- A steel beam stops pallets at the rear of a loading bay. Its outer end hangs 30 mm above the floor; this part props it there.
- Datum: the beam's end face, at floor level on its centreline.
- Beam: 100 mm square box, 3 mm wall, outer corners rounded to 6 mm. It is a welded and coated piece.
- A separate foot on the end face anchors the beam against pushing.
- Load: a person stepping on the beam's end, 1,000 N, shared by two of these parts.
- Indoors, on concrete; shoes and pallet trucks come close.
- Two under each beam, two beams per machine: 600 a year.

Only the height is given: 30 mm, from floor to beam. A plain upright plate does the job, laser-cut from 3 mm S235, the beam's own wall thickness, so the two weld evenly.

It is 45 mm long, which gives 135 mm² of section. Half of 1,000 N puts under 4 MPa on it, and at ten times its thickness in height it will not buckle. The length serves the weld and steadies the end.

The plate has no holes or bends, since the anchoring is done elsewhere. Two of them stand under the flat of the beam, just inside its rounded corners, where the weld has a square seat. Each is tumbled, because shoes and hands meet its edges, and is coated with the beam.

The model, in CadQuery:

```python
"""Beam cheek. Two stand under a beam's outer end.

x runs along the beam, y up from the floor, z outward from the beam's centreline.
The origin is the middle of the plate's lower edge, on its inner face: 41 mm from the centreline,
and 28.5 mm in from the beam's end face (22.5 mm from the end of the box, which a 6 mm cap closes).
"""

import cadquery as cq

BEAM = 100
BEAM_WALL = 3
BEAM_Z = 80
BEAM_CHEEK = 45

result = cq.Workplane("XY").box(
    BEAM_CHEEK, BEAM_Z - BEAM / 2, BEAM_WALL, centered=(True, False, False)
)
```
